- This threaded rod pulls M4 rivet nuts in a hand tool, and is spun into and out of them by a knob.
- Datum (mm): z = 0 under its head, which bears on a holder; z up.
- Holder: 5.2 bore, 16.3 long. A DIN 7993 A5 snap ring (0.8 wire) below it brings the rod back; its groove starts 0.4 below the holder.
- Knob: soft steel, 7.0 hole, 7 deep, pressed on with its underside at z = 1. It takes finger torque only.
- Nosepiece: 4.2 bore. With the tool open its upper end is at z = -56 and its face at z = -85.7; both can be set up to 6.7 higher. The rod should stand about 14 out of the face at the lower setting.
- Insert thread: M4 x 0.7, screwed up to the face at any setting.
- Load: 7.5 kN tension.
- 20,000 a year.

The M4 thread is the weakest section: 7,500/8.78 = 854 MPa. That asks for 42CrMo4 hardened to 46 HRC.

At this volume the blank is cold headed from wire. The stem is extruded to 3.5 mm, which is the blank for rolling the M4 thread, and the head is upset to 7.08 mm. The head's knurl is rolled too and bites into the soft knob, so that fit needs no grinding.

The rod is 5 mm where it turns in the holder. It must thin down before the nosepiece's 4.2 mm bore, which can come as near as 49.3 mm, so the rod ends at 47 mm and a 2 mm cone leads to the stem.

The length of 100 mm under the head puts the tip 14.3 mm beyond the face. The thread is 22 mm long and so starts inside the nosepiece at every setting, and the insert can always reach the face. The ring's groove starts at 16.7 mm.

The model, in CadQuery:

```python
"""Mandrel. z = 0 is the underside of its head."""

import cadquery as cq

HOLDER_HEX = 4.5
HOLDER_SHANK = 11.8
CHAMFER = 0.5
MANDREL_THREAD, MANDREL_LENGTH = 4, 100  # ISO M4 x 0.7, for the rivet nut
ROD_D, ROD_LENGTH, ROD_CONE, STEM_D, THREAD_LENGTH = 5, 47, 2, 3.5, 22  # the stem is the blank for a rolled 6g thread
MANDREL_HEAD_D, MANDREL_HEAD = 7.08, 8  # bears on the holder; its knurl cuts into the soft knob
RING_GROOVE_D = 4.2
RING_GROOVE = 1
END_PLAY = 0.4
GROOVE_DOWN = HOLDER_HEX + HOLDER_SHANK + END_PLAY


def turned(points):
    """A half section of (radius, z) points, revolved."""
    return cq.Workplane("XZ").polyline(points).close().revolve(360, (0, 0), (0, 1))


head, rod, stem, thread = MANDREL_HEAD_D / 2, ROD_D / 2, STEM_D / 2, MANDREL_THREAD / 2
start = THREAD_LENGTH - MANDREL_LENGTH
mandrel = turned([(0, MANDREL_HEAD), (head - CHAMFER, MANDREL_HEAD), (head, MANDREL_HEAD - CHAMFER), (head, 0), (rod, 0),
                  (rod, -ROD_LENGTH), (stem, -ROD_LENGTH - ROD_CONE), (stem, start), (thread, start),
                  (thread, CHAMFER - MANDREL_LENGTH), (thread - CHAMFER, -MANDREL_LENGTH), (0, -MANDREL_LENGTH)])
groove = (  # for the ring; its round bottom is drawn square
    cq.Workplane("XY", origin=(0, 0, -GROOVE_DOWN))
    .circle(rod)
    .circle(RING_GROOVE_D / 2)
    .extrude(-RING_GROOVE)
)

result = mandrel.cut(groove)
```
